- Closes the cell bay of a toy quadcopter from below. A child mustn't open it without a tool; an owner should, to change the cell.
- Datum: the toy's centre, heights from the ground.
- The bay's wall is 29.2 x 23.2 mm outside, 0.9 mm thick, with its lower edge at 8.3.
- Two bosses, 2.7 mm across, end at the same height at (0, ±10.2). They take 1.4 x 5 mm countersunk screws.
- The cell is 22 x 17 x 9 mm and weighs 5.5 g. It lies on 0.5 mm tape, with its underside at 8.4. Its plug and leads need the rest of an opening 26.8 x 18 mm.
- The toy stands on feet, so the space below is free down to 0.
- It holds the cell in a 1.5 m fall.
- 200,000 a year.

With the cell at 8.4 and the tape under it, the cover's floor has to lie at 7.9, which is 0.4 mm below the bay's edge. So the cover is a shallow tray: 1.4 mm thick round the rim and 1 mm under the cell, with a pocket of 26.8 x 18 mm. Its underside is at 6.9, well clear of the ground.

Two ribs, 0.7 mm high, stand along the long walls of the bay with 0.1 mm of play and locate the cover before the screws go in. Each has a gap for a boss. The short ends have none, which leaves the length to cell and plug.

The screws sink flush into 90° seats, where 0.8 mm of plastic stays under the head's cone. They reach 3.6 mm into the bosses.

ABS by injection moulding gives a flat, tough lid. The ribs taper by 3° and nothing is undercut, so the mould needs no slide. The lower edge is rounded by 0.4 mm.

CAD program (CadQuery, mm):

```python
"""Belly cover."""

import cadquery as cq

WALL = 0.9  # ABS shells
PLAY = 0.1  # a side, between mouldings
BAY, BAY_CORNER, BAY_Z = (29.2, 23.2), 1.8, 8.3
HATCH = (26.8, 18)  # the pocket, as large as the opening for cell, plug and leads
BELLY, BELLY_CORNER, BELLY_Z = (28.6, 24.8), 1.5, 6.9
BELLY_WALL, SPIGOT_H = 1, 0.7
COVER_SCREWS = [(0, -10.2), (0, 10.2)]
CLEAR_D = 1.6
BOSS_R = 1.4
SUNK_D = 2.8  # the belly cover's two have countersunk heads
BELLY_TOP = BELLY_Z + BELLY_WALL

room = (BAY[0] - 2 * (WALL + PLAY), BAY[1] - 2 * (WALL + PLAY))
belly = (
    cq.Workplane("XY", origin=(0, 0, BELLY_Z))
    .rect(*BELLY)
    .extrude(BAY_Z - BELLY_Z)
    .edges("|Z")
    .fillet(BELLY_CORNER)
    .faces("<Z")
    .edges()
    .fillet(0.4)
    .faces(">Z")
    .edges()
    .fillet(0.2)
)

# a spigot along each long wall of the bay; the ends are left to the cell
spigot = (
    cq.Sketch()
    .rect(*room)
    .vertices()
    .fillet(BAY_CORNER - WALL)
    .reset()
    .rect(BAY[0], room[1] - 2 * BELLY_WALL, mode="s")
    .rect(2 * BOSS_R + 1, BAY[1], mode="s")
)
spigots = cq.Workplane("XY", origin=(0, 0, BAY_Z)).placeSketch(spigot).extrude(SPIGOT_H, taper=3)

pocket = (
    cq.Workplane("XY", origin=(0, 0, BELLY_TOP))
    .rect(*HATCH)
    .extrude(BAY_Z)
    .edges("|Z")
    .fillet(1)
    .faces("<Z")
    .edges()
    .fillet(0.3)
)

result = (
    belly.union(spigots)
    .cut(pocket)
    .faces("<Z")
    .workplane(origin=(0, 0, BELLY_Z))
    .pushPoints(COVER_SCREWS)
    .cskHole(CLEAR_D, SUNK_D, 90)
)
```
